- Gives firm threads to a height radar that hangs outside a drone's plastic belly.
- Datum: the radar's centre, on the belly's inner face; y along the aircraft.
- Belly: flat here, ASA, 1.4 mm thick. Nothing may show or stick out beside the radar.
- Radar: 60 g, with 3 mm thick ears and M4 × 10 screws at y = ±30, put in from outside.
- Its plug, 12 mm across, comes up through a 14 mm hole at the centre.
- Load: about 5 N in a hard landing, and constant vibration.
- The radar may be exchanged several times in the aircraft's life.
- One to an aircraft, 60 a year.

A 1.4 mm plastic skin cannot hold a thread, and single nuts inside would be out of reach once the belly is on. One plate with both threads solves that. It is bonded to the skin and stays put when the radar comes off.

It is laser-cut from 5 mm sheet of 7075, then drilled and tapped. Five millimetres give seven turns of M4, and a 10 mm screw through ear and skin uses them all.

The plate is 30 × 76 mm, which leaves 8 mm beyond each screw's centre. About 2,000 mm² of glued face spreads the 5 N and the vibration over the skin instead of two points. Corners of 8 mm radius keep the glue's edge from starting to peel.

The 16 mm hole in the middle is wider than the belly's 14 mm, so a plate bonded slightly off centre still passes the plug.

CAD program (CadQuery, mm):

```python
"""Radar nut plate."""

import cadquery as cq

LEAD_HOLE = 14
RADAR_Y = -1000
RADAR_EARS = 60
RADAR_PLATE_T = 5

RADAR_SCREWS = [(0, RADAR_Y + s * RADAR_EARS / 2) for s in (1, -1)]
long = 30
wide = RADAR_EARS + 16
window = LEAD_HOLE + 2
holes = [(0, y - RADAR_Y) for _, y in RADAR_SCREWS]
d = 4
t = RADAR_PLATE_T

plate = (
    cq.Workplane("XY")
    .rect(long, wide)
    .extrude(t)
    .edges("|Z")
    .fillet(8)
    .faces(">Z")
    .workplane(origin=(0, 0, t))
    .hole(window)
    .pushPoints(holes)
    .hole(d)
)

result = plate
```
